Cooling air from a fan inside a drone's wing has to leave through the underside, at a place where a technician also needs to reach in.

1. Close an opening of 68.6 x 82.6 mm with 5.3 mm corners in the lower skin, which is flat there.
2. Rest on a frame 0.7 mm below the outer surface. The frame's own opening is 58 x 72 mm.
3. Screws: four 2.2 mm tapping screws at 57 x 71 mm pitch.
4. Pass the air of a fan 39 mm across with an 18 mm hub, without throttling it.
5. Come off and go back on many times, in rain and sun.
6. 96 pieces a year.

I cut this cover by laser from 0.8 mm aluminium sheet, 6061-T6, then tumble and anodise it. The skin is flat here, so nothing needs bending. Metal keeps its screw holes through repeated removal. The sheet stands 0.1 mm proud of the skin.

The plate is 68 x 82 mm with 5 mm corners, which leaves 0.3 mm all round. Four holes of 2.4 mm match the frame's screws.

The fan's ring has an area of π/4 x (39² - 18²) = 940 mm². Seven slots of 5.4 x 30 mm give about 1110 mm² after their rounded corners, so the outlet is wider than the fan. Bars of 1.6 mm remain between them. All the slots lie in one half of the plate, within the frame's opening, so the frame covers none of them.

The part in CadQuery (millimetres):

```python
"""Vent hatch. Lets the fan's cooling air out, and gives the way to the electronics in the wing.

z = 0 is the skin's outer surface, and z points up into the wing.
"""

import cadquery as cq

SKIN = 0.6
GLUE = 0.1
PILOT_CLEAR = 2.4
HATCH = (68, 82)
HATCH_SCREWS = (57, 71)
HATCH_SHEET = 0.8
HATCH_SEAT = SKIN + GLUE
GRILLE_PITCH = 7.6
GRILLE_SLOT = 6
VENT_SLOTS = (7, 30, -17)

bottom = HATCH_SEAT - HATCH_SHEET

plate = (
    cq.Workplane("XY", origin=(0, 0, bottom))
    .rect(*HATCH)
    .extrude(HATCH_SHEET)
    .edges("|Z")
    .fillet(5)
    .faces(">Z")
    .workplane(origin=(0, 0, HATCH_SEAT))
    .rarray(*HATCH_SCREWS, 2, 2)
    .hole(PILOT_CLEAR)
)

count, length, y = VENT_SLOTS
slots = (
    cq.Workplane("XY", origin=(0, y, bottom))
    .rarray(GRILLE_PITCH - 0.6, 1, count, 1)
    .rect(GRILLE_SLOT - 0.6, length)
    .extrude(HATCH_SHEET)
    .edges("|Z")
    .fillet(2)
)

result = plate.cut(slots)
```
